Job: cover the back of a finger's last joint on an air-driven therapy glove, and carry two bellows anchors.

Datum: the joint's axis on the finger's middle line, with the finger at its 55° rest bend.

- The finger's back is a half round of 11 mm radius. Its round tip is centred 22.3 mm beyond the joint.
- Anchors, 18 mm long, are centred 16 mm behind the joint and 18.3 mm beyond it.
- Under the rear anchor lies the next cover, 11.3 mm in outside radius. It ends 8 mm behind the joint; overlap it by 16 mm.
- A fingertip pocket and a finger loop join from below, inside this part; each needs a 6 mm overlap below the middle line.
- The joint moves from 0 to 90°. A separate tape carries the drive's 13 N.
- Worn on skin, washed by hand.
- 30,000 a year.

Since the tape takes the thrust, this panel only has to bend easily and hold stitches. It is nylon-faced neoprene, 1.5 mm thick, drawn over a pad at the 55° rest bend and trimmed. Shaped that way, it already holds 0.96 rad × 11 mm = 10.6 mm of the extra length that a bent finger back needs. A flat piece would have to stretch for all of it.

The inside radius is 11 mm, so the cloth presses 0.3 mm onto the inner cover at the lap. The panel starts 24 mm behind the joint, which centres the 16 mm lap under the rear anchor; the anchor's stitches can then go through both layers. Its edges run 6 mm below the finger's middle line along the whole length, as a skirt for the pocket and loop seams. The front closes round the fingertip.

CAD program (build123d, mm):

```python
"""Finger tip panel."""

import math
from bisect import bisect
from functools import cache
from itertools import accumulate
from typing import NamedTuple
from build123d import *

PLAY = 0.1
CLOTH = 1.5
SQUEEZE = 0.3  # by which a seam or a sewn foot presses into it
BACK = Pos(0, 0, -24) * Rot(-10, 0, 0)  # the plane of the hand back's lower edge
BACK_ROWS = [
    (-28, -37, 23, -3, 17.9, 4, 5.5),
    (-20, -38, 23.5, -3, 19.3, 4, 5.5),
    (-12, -39, 24, -3, 20.7, 4, 5.5),
    (-4, -39.5, 24, -3, 22.1, 4, 5.5),
    (4, -43, 24, -3, 23.5, 3.6, 5.5),
    (12, -48.5, 24, -4, 24.9, 2.8, 4.6),
    (20, -52.5, 24.5, -6, 26, 1.9, 3.2),
    (28, -53, 25.5, -9, 27.5, 1.55, 2.4),
    (36, -51.5, 27, -12, 29, 1.65, 2.2),
    (44, -52, 28.5, -15, 30.5, 2.1, 2.2),
    (52, -58, 30, -18, 32, 2.3, 2.2),
    (60, -68.5, 32, -20, 33.5, 2.3, 2.2),
    (68, -76, 35.5, -21, 35, 2.2, 2.2),
    (76, -78, 39.5, -21, 36.5, 2.1, 2.2),
    (84, -78, 43.5, -21, 38, 2, 2.2),
    (92, -78, 46, -21, 39, 2, 2.2),
    (100, -78, 47.5, -21, 39.5, 2, 2.2),
    (108, -78, 48, -21, 40, 2, 2.2),
]
SKIRT = 7  # the last runs on below the edge
WRAP = 70
KNUCKLE_ROUND = 7  # of a finger's middle line, at a joint
LAYER = CLOTH - SQUEEZE  # every seam of a digit is a lap: of two layers, the inner lies so far inside the outer
ALLOWANCE = 6  # lap of a knuckle panel under the hand back, and of loop and pocket inside the tip panel
PANEL_LAP = 16  # of panel on panel, under an anchor whose foot is sewn through both
TOE = 4  # from the last anchor's middle to the centre of the round fingertip
ANCHOR_L = 18
CHAIN_Z = 8.5


class Joint(NamedTuple):
    panel: str  # names the cloth over it
    bellows: str  # joints of one name share one mould
    bend: float
    most: float  # its range, from straight
    before: float  # from the wearer's joint back to the middle of an anchor
    after: float  # and on to the next
    folds: int  # of the bellows; sucked shut to 1.6 each, they fill the gap of the straight joint and end the opening stroke
    arch: float  # of the bellows, over the line between its necks
    closing: tuple  # N mm that the bowed bellows and the cloth leave for the finger: at half of the range, and fully bent
    opening: float  # and the least that they leave on the way back
    follow: float = 0.25  # share by which the folds turn with the arch; for the rest they slide on each other


class Digit(NamedTuple):
    base: tuple  # of its first anchor on the hand back
    heading: float
    roll: float  # of the plane in which it bends, from upright on the hand back
    radius: float  # inside the outer layer of cloth
    chain: float  # the anchors sit this many degrees round the finger
    cloth: float  # and the crown of the knuckle panel this many
    root: float  # cloth behind the knuckle
    joints: tuple
    flare: tuple = (0, 0)  # the cloth is wider by these shares where it joins the hand back: thumb side, far side
    bed: float = SQUEEZE  # by which the middle of its base foot presses into the hand back


WIDE, SLIM = 12, 11
THUMB = Joint("Thumb knuckle", "Thumb", 66, 75, 15.5, 19, 10, 10.5, (190, 85), 60)
FINGER = Joint("Finger middle", "Finger", 60, 90, 27, 17, 16, 10, (115, 35), 50)
KNUCKLE = FINGER._replace(most=70, closing=(125, 75), opening=45)
FINGER_TIP = Joint("Finger tip", "Finger tip", 55, 60, 16, 18.3, 10, 5, (230, 130), 95)
DIGITS = {
    "thumb": Digit((-60.5, 57), 56, -7.5, WIDE, 0, 90 - WRAP, 14, (THUMB, THUMB._replace(panel="Thumb tip", most=80, closing=(190, 65), opening=85)), flare=(0, 0.3)),
    "index": Digit((-25.5, 73), 0, 24.5, SLIM, -9, -12, 27, (
        # its anchors stand so far apart that its folds stack 20 degrees beyond straight, which a knuckle has to spare
        Joint("Index knuckle", "Index knuckle", 9, 70, 32, 16, 14, 5.5, (95, 18), 55, follow=0.1),
        Joint("Index middle", "Index middle", 30, 90, 26.5, 14.2, 14, 2, (120, 15), 75, follow=0.1),
        Joint("Index tip", "Index tip", 40, 70, 16, 17, 9, 9.5, (180, 30), 85)), flare=(0.3, 0.4)),
    "middle": Digit((0, 76.5), -6, 12.5, SLIM, 0, 0, 20, (KNUCKLE._replace(panel="Middle knuckle"), FINGER, FINGER_TIP), flare=(0.25, 0)),
    "ring": Digit((17, 69), -8.5, -6.5, SLIM, 0, 0, 11, (KNUCKLE._replace(panel="Ring knuckle"), FINGER, FINGER_TIP)),
    "little": Digit((36.5, 85.5), -12.5, -27.5, SLIM, 0, 90 - WRAP, 16.5, (
        Joint("Little knuckle", "Little knuckle", 83, 90, 12, 29, 14, 14.5, (130, 60), 40),
        FINGER_TIP._replace(most=90, closing=(170, 20), opening=90)), bed=0.7),
}


def way(place, direction):
    return (place * Pos(*direction)).position - place.position


def on_hand(point, up):
    """Where a line leaves the inside of the hand back, and the normal there."""
    return max(hand_surface().find_intersection_points(Axis(point, up)), key=lambda hit: hit[0].dot(up))


@cache
def base_sole(digit):
    """The first anchor stands square on the hand back."""
    d = DIGITS[digit]
    point, normal = on_hand(Vector(*d.base, 0), Vector(0, 0, 1))
    ahead = normal.cross(way(Rot(0, 0, d.heading), (1, 0, 0)))
    return Location(Plane(point + normal * (CLOTH - d.bed), x_dir=ahead.cross(normal), z_dir=normal))


def chain_place(digit):
    """The middle of the bellows chain, from the middle line of the straight digit."""
    d = DIGITS[digit]
    return (Rot(0, d.chain, 0) * Pos(0, 0, d.radius + LAYER + CHAIN_Z)).position


@cache
def links(digit):
    """The frames of the digit's metacarpal, at the knuckle where it ends, and of its links, each at the joint where it begins."""
    d = DIGITS[digit]
    frames, run = [base_sole(digit) * Pos(0, 0, CHAIN_Z) * Rot(0, d.roll, 0) * Pos(-chain_place(digit)) * Pos(0, d.joints[0].before, 0)], 0
    for k, joint in enumerate(d.joints):
        frames.append(frames[-1] * Pos(0, run + joint.before if k else 0, 0) * Rot(-joint.bend, 0, 0))
        run = joint.after
    return frames


def bisector(digit, k):
    """The middle of joint k, z halving its bend."""
    return links(digit)[k + 1] * Rot(DIGITS[digit].joints[k].bend / 2, 0, 0)


def count(digit):
    return len(DIGITS[digit].joints)


def panel_radius(digit, k):
    """The tip panel is an outer layer; toward the hand, inner and outer take turns."""
    return DIGITS[digit].radius - LAYER * ((count(digit) - 1 - k) % 2)


def panel_place(digit, k):
    """z halves the bend of joint k; on a knuckle panel it leans toward the crown, and on a tip panel it stands square on the fingertip."""
    d = DIGITS[digit]
    if k == count(digit) - 1:
        return links(digit)[-1]
    return bisector(digit, k) * Rot(0, 0 if k else d.cloth * math.cos(math.radians(d.joints[0].bend / 3)), 0)


def arch(y, left, right, crown, height, full_left, full_right, count=20):
    """Evenly spaced points over one row, from skirt to skirt."""
    fine = [Vector(left, y, -SKIRT)]
    for step in range(181):
        c, s = math.cos(math.radians(step)), math.sin(math.radians(step))
        side, full = (left, full_left) if c > 0 else (right, full_right)
        fine.append(Vector(crown + (side - crown) * abs(c) ** (2 / full), y, height * s ** (2 / full)))
    fine.append(Vector(right, y, -SKIRT))
    run = [0, *accumulate((b - a).length for a, b in zip(fine, fine[1:]))]
    spots = [(bisect(run, s := run[-1] * k / count) - 1, s) for k in range(1, count)]
    return [fine[0], *(fine[i] + (fine[i + 1] - fine[i]) * ((s - run[i]) / (run[i + 1] - run[i])) for i, s in spots), fine[-1]]


def surface(rows):
    """A smooth face through rows of points, its outside up."""
    face = Shell.make_loft([Wire([Edge.make_spline(row, parameters=list(range(len(row))))]) for row in rows]).face()
    return face if face.normal_at(0.5, 0.5).Z > 0 else -face


@cache
def back_surface():
    return surface([arch(*row) for row in BACK_ROWS])


@cache
def hand_surface():
    return BACK * back_surface()


def sleeve_ends(digit, k):
    """The digit's middle line at both ends of a middle or tip panel, and at its joint between them."""
    joint, here = DIGITS[digit].joints[k], panel_place(digit, k).inverse()
    far = here * links(digit)[k + 1]
    reach = TOE if k == count(digit) - 1 else PANEL_LAP / 2
    return far * Rot(joint.bend, 0, 0) * Pos(0, -joint.before - PANEL_LAP / 2, 0), far, far * Pos(0, joint.after + reach, 0)


def sleeve_skirt(digit, k):
    """A middle panel reaches down to the digit's middle line, and a tip panel its allowance further."""
    return ALLOWANCE if k == count(digit) - 1 else 0


def finger(digit, k, radius, skirt):
    """The back of the digit under a middle or tip panel, on straight sides; it runs on beyond the panel's open ends."""
    (start, joint, end), tip = sleeve_ends(digit, k), k == count(digit) - 1
    start, end = start * Pos(0, -PANEL_LAP, 0), end * Pos(0, 0 if tip else PANEL_LAP, 0)
    with BuildPart() as body:
        with BuildLine() as middle:
            FilletPolyline(start.position, joint.position, end.position, radius=KNUCKLE_ROUND)
        with BuildSketch(Plane(end * Rot(90, 0, 0))) as section:
            Circle(radius)
            split(bisect_by=-Plane.XZ)
            if skirt:
                Rectangle(2 * radius, skirt, align=(Align.CENTER, Align.MAX))
        sweep(path=middle.wire())
        if tip:
            with BuildSketch(Plane(end * Rot(90, 0, 0))):
                add(section.sketch_local)
                split(bisect_by=Plane.YZ)
            revolve(axis=Axis(end.position, (0, 0, 1)), revolution_arc=180)
    return body.part


def sleeve_outline(digit, k):
    """The plan of a middle or tip panel; its open ends are cut square to the digit."""
    (start, _, end), radius = sleeve_ends(digit, k), panel_radius(digit, k)
    outside = radius + CLOTH
    with BuildSketch() as outline:
        with Locations((0, start.position.Y)):
            Rectangle(2 * outside, end.position.Y - start.position.Y, align=(Align.CENTER, Align.MIN))
        for place in (start, end):
            with Locations((0, place.position.Y)):
                lean = abs(way(place, (0, 0, radius)).Y)
                Ellipse(radius, lean) if lean > PLAY else Circle(outside)
    return outline.sketch


digit = "middle"
k = 2

radius, skirt = panel_radius(digit, k), sleeve_skirt(digit, k)
with BuildPart() as piece:
    add(finger(digit, k, radius + CLOTH, skirt))
    add(finger(digit, k, radius, skirt), mode=Mode.SUBTRACT)
    with BuildSketch():
        add(sleeve_outline(digit, k))
    extrude(amount=3 * ANCHOR_L, both=True, mode=Mode.INTERSECT)
    if skirt:
        with Locations(sleeve_ends(digit, k)[0]):
            Box(4 * radius, 2 * PANEL_LAP, radius, align=(Align.CENTER, Align.MAX, Align.MAX), mode=Mode.SUBTRACT)

result = piece.part
```
